The flight electronics of a spraying drone lie on its front deck and must stay dry under rain and a washing hose. This part covers them.

Datum: the deck's top, the centre line, and f, the distance forward of the tank's front face above the deck.
- Electronics stand up to 22 mm high, and plugs and leads up to 45, behind f = 102 or, near the centre line, f = 160. More than 100 mm from the centre line, only leads behind f = 82 are over 35 mm high, and these keep within 132 mm of it.
- A 5 mm sponge strip, 6 mm wide, lies on the deck. Its centre line runs through (±147, 22), (±147, 156), (±100, 205) and (±62, 217). It seals at 3.5 mm.
- The deck has 5 mm holes for M4 screws from below at (±140, 180) and (±181, 77).
- 40 mm square arm sockets, 2 to 42 mm below the deck's top, leave through (±212, 172), 38° forward of sideways.
- Antennas 28 mm across stand at (±227, 184).
- The deck's edges should be covered too. Its corners are at (±50, 238), (±66, 222), (±193, 183), (±223, 143) and (±168, 19). A second deck of nearly the same outline lies 42 to 44 mm below its top.
- Between the decks, two beams of the frame run back beside the tank. Their outer faces are 336 mm apart.
- It comes off for service. Sun and crop chemicals act on it. 400 a year.

One shell has to shed water, press evenly on a seal and take screws from below. Injection moulding gives all three in one piece; a thermoformed shell would need its rib and bosses glued in. ASA stands up to sunlight. Solvents in some crop chemicals, above all undiluted, can craze it, so splashes must be rinsed off at once. The wall is 2.5 mm, and the sides lean in by 3° for the mould.

The seal sets the inside. A rib, 1.2 mm thick at its foot and thicker toward the roof so that it leaves the mould, follows the sponge strip; at the back the cover's own rear wall does this. Both end 3.5 mm above the deck. Four bosses with M4 inserts stand on the deck itself, so the screws can't squeeze the sponge further. The bosses are cored up to the wall.

The skirt hangs 47 mm below the deck's top and hides the deck's edges. It is notched round the arm sockets with at least 1 mm to spare at their sides, and at the back for the frame. The roof rises toward the tank, over the taller plugs. Fine upright ribs run along the flanks.

The model, in FreeCAD:

```python
"""Front cover. x runs across from the centre line, y = -128 - f, and z is the height above the floor: the deck's top is at 472."""

import math
import FreeCAD as App
import Part
from FreeCAD import Vector

ARM_Z = 450  # arm axes above the floor
MOTOR_PITCH = 1235  # rotor axis to rotor axis
ARM_ANGLE = {"front": 38, "rear": 37}  # from the x axis
ARM_LENGTH = {"front": 415, "rear": 502}  # rotor axis to the socket's end
ARMS = {"front left": (1, -1), "front right": (-1, -1), "rear left": (1, 1), "rear right": (-1, 1)}
BEAM_W = 20
BEAM_H = 40
BEAM_X = 158
BEAM_Z1 = ARM_Z + BEAM_H / 2
DECK_T = 2
DECK_Z = BEAM_Z1 + DECK_T
SOCKET_W = 40
COVER_Z, COVER_WALL, COVER_DRAFT, COVER_R = 425, 2.5, 3, 4
COVER_PLAN = [(0, -359), (70, -357), (198, -317), (231, -272), (174, -145), (0, -145)]
COVER_FACES = [[(85, -300, 507), (215, -295, 486), (90, -170, 536)], [(69, -354, 475), (198, -314, 479), (85, -300, 507)]]
CROWN_PLAN = [(0, -375), (55, -375), (73, -356), (104, -250), (104, -145), (0, -145)]
CROWN_FACES = [[(0, -372, 490), (57, -372, 490), (0, -338, 524)], [(85, -300, 507), (92, -170, 535), (77, -170, 551)],
               [(55, -372, 490), (72, -353, 478), (69, -335, 523)]]
CROWN_RIDGE, CROWN_R = [(0, -335, 534), (0, -169, 563)], 250
COVER_RIB_PITCH, COVER_RIB_H, COVER_RIB_TOP = 9, 0.7, 469
COVER_SCREWS = [(x * side, y) for x, y in ((140, -308), (181, -205)) for side in (-1, 1)]
DRY_PLAN, DRY_RIB, DRY_DRAFT = [(0, -345), (62, -345), (100, -333), (147, -284), (147, -150), (0, -150)], 1.2, 0.5
SEAL_T = 3.5


def outline(corners):
    return Part.Face(Part.makePolygon([*corners, corners[0]]))


def turned(profile, at):
    """Revolves (radius, z) corners about the upright axis through a point."""
    section = outline([Vector(r, 0, z) for r, z in profile])
    return section.revolve(Vector(0, 0, 0), Vector(0, 0, 1), 360).translated(at)


def slope(angle):
    return math.tan(math.radians(angle))


def polar(r, angle):
    return r * math.cos(math.radians(angle)), r * math.sin(math.radians(angle))


def skirts(plan, z, draft):
    """Three corners for each side of a plan, leaning in by the draft."""
    for (x0, y0), (x1, y1) in zip(plan, plan[1:]):
        inward = Vector(y0 - y1, x1 - x0, 0).normalize() * slope(draft) + Vector(0, 0, 1)
        yield [Vector(x0, y0, z), Vector(x1, y1, z), Vector(x0, y0, z) + inward * 10]


def level(z):
    return [(0, 0, z), (1, 0, z), (0, 1, z)]


def half_space(at, inward):
    """A large box that stands on the plane through a point."""
    box = Part.makeBox(4000, 4000, 4000, Vector(-2000, -2000, 0))
    box.Placement = App.Placement(at, App.Rotation(Vector(0, 0, 1), inward))
    return box


def faceted(faces, middle, inset=0):
    """The convex body round middle that the faces and their mirror images bound, each moved in by inset."""
    middle = Vector(middle)
    body = Part.makeBox(700, 700, 900, middle - Vector(350, 350, 450))
    for side in (1, -1):
        for face in faces:
            a, b, c = (Vector(side * p.x, p.y, p.z) for p in map(Vector, face))
            normal = (b - a).cross(c - a).normalize()
            inward = normal * math.copysign(1, normal.dot(middle - a))
            at = a + inward * inset
            if min((v.Point - at).dot(inward) for v in body.Vertexes) < -1e-6:
                body = body.common(half_space(at, inward))
    return body


def rounded(body, r, above):
    solid = body.removeSplitter().Solids[0]
    return solid.makeFillet(r, [edge for edge in solid.Edges if edge.CenterOfMass.z > above])


def arm_frame(arm):
    """On the arm's axis under the rotor; x points outward."""
    sx, sy = ARMS[arm]
    dx, dy = polar(1, ARM_ANGLE[arm.split()[0]])
    return App.Placement(Vector(sx * MOTOR_PITCH / 2, sy * MOTOR_PITCH / 2, ARM_Z),
                         App.Rotation(Vector(1, 0, 0), Vector(sx * dx, sy * dy, 0)))


def socket_frame(arm):
    return arm_frame(arm) * App.Placement(Vector(-ARM_LENGTH[arm.split()[0]], 0, 0), App.Rotation())


def cover_body(inset=0):
    """The cover's envelope; with inset, the room inside it."""
    floor = level(COVER_Z - inset - (1 if inset else 0))
    wings = faceted([*skirts(COVER_PLAN, COVER_Z, COVER_DRAFT), *COVER_FACES, floor], (0, -250, 460), inset)
    low, high = map(Vector, CROWN_RIDGE)
    along = (high - low).normalize()
    centre = low - Vector(1, 0, 0).cross(along) * CROWN_R
    crown = faceted([*skirts(CROWN_PLAN, COVER_Z, COVER_DRAFT), *CROWN_FACES, floor], (0, -250, 460), inset)
    crown = crown.common(Part.makeCylinder(CROWN_R - inset, 450, centre - along * 150, along))
    wings, crown = (rounded(shape, COVER_R - inset, COVER_Z + 1) for shape in (wings, crown))
    return wings.fuse(crown).removeSplitter()


def cover_ribs():
    """Fine upright ribs on the cheeks and flanks."""
    for first in (1, 3):
        a, b, top = list(skirts(COVER_PLAN, COVER_Z, COVER_DRAFT))[first]
        along, up = (b - a).normalize(), (top - a) * ((COVER_RIB_TOP - COVER_Z) / 10)
        out = Vector(along.y, -along.x, 0)
        count = int((b - a).Length / COVER_RIB_PITCH) - 2
        for k in range(count):
            foot = (a + b) * 0.5 + along * (COVER_RIB_PITCH * (k - (count - 1) / 2))
            corners = [foot + along * u + out * v for u, v in ((-3, -0.5), (3, -0.5), (1.2, COVER_RIB_H), (-1.2, COVER_RIB_H))]
            rib = outline(corners).extrude(up)
            yield from (rib, rib.mirror(Vector(0, 0, 0), Vector(1, 0, 0)))


def cover_notches():
    """The ways out for the front arms and the frame."""
    half = SOCKET_W / 2 + 1
    for arm in ("front left", "front right"):
        corners = [(-half - 3, -30), (half + 3, -30), (half, BEAM_H / 2 + 1), (-half, BEAM_H / 2 + 1)]
        notch = outline([Vector(-125, y, z) for y, z in corners]).extrude(Vector(45, 0, 0))
        notch.Placement = socket_frame(arm)
        yield notch
    half = BEAM_X + BEAM_W / 2 + 1
    corners = [(-half - 3, COVER_Z - 5), (half + 3, COVER_Z - 5), (half, DECK_Z + SEAL_T), (-half, DECK_Z + SEAL_T)]
    yield outline([Vector(x, COVER_PLAN[-1][1] + 2, z) for x, z in corners]).extrude(Vector(0, -16, 0))


def sealing_rib():
    plan, foot = [*DRY_PLAN[:-2], (DRY_PLAN[-2][0], COVER_PLAN[-1][1])], DECK_Z + SEAL_T
    outer, inner = (faceted(list(skirts(plan, foot, -side * DRY_DRAFT)), (0, -250, 460), -side * DRY_RIB / 2)
                    for side in (1, -1))
    return outer.cut(inner).common(half_space(Vector(0, 0, foot), Vector(0, 0, 1)))


# with seats for M4 inserts, cored up to the wall
boss = [(r, DECK_Z + z) for r, z in ((2.5, 0), (4.5, 0), (5.1, 60), (1.9, 60), (2.4, 10), (2.5, 10))]
bosses = [turned(boss, Vector(x, y, 0)) for x, y in COVER_SCREWS]
mid_wall = cover_body(COVER_WALL / 2)
fittings = [shape.common(mid_wall) for shape in (*bosses, sealing_rib())]

cover = cover_body().multiFuse(list(cover_ribs())).removeSplitter()
cover = cover.cut(cover_body(COVER_WALL))
cover = cover.multiFuse(fittings).removeSplitter()
cover = cover.cut(list(cover_notches()))

result = cover.removeSplitter()
Part.show(result)
```
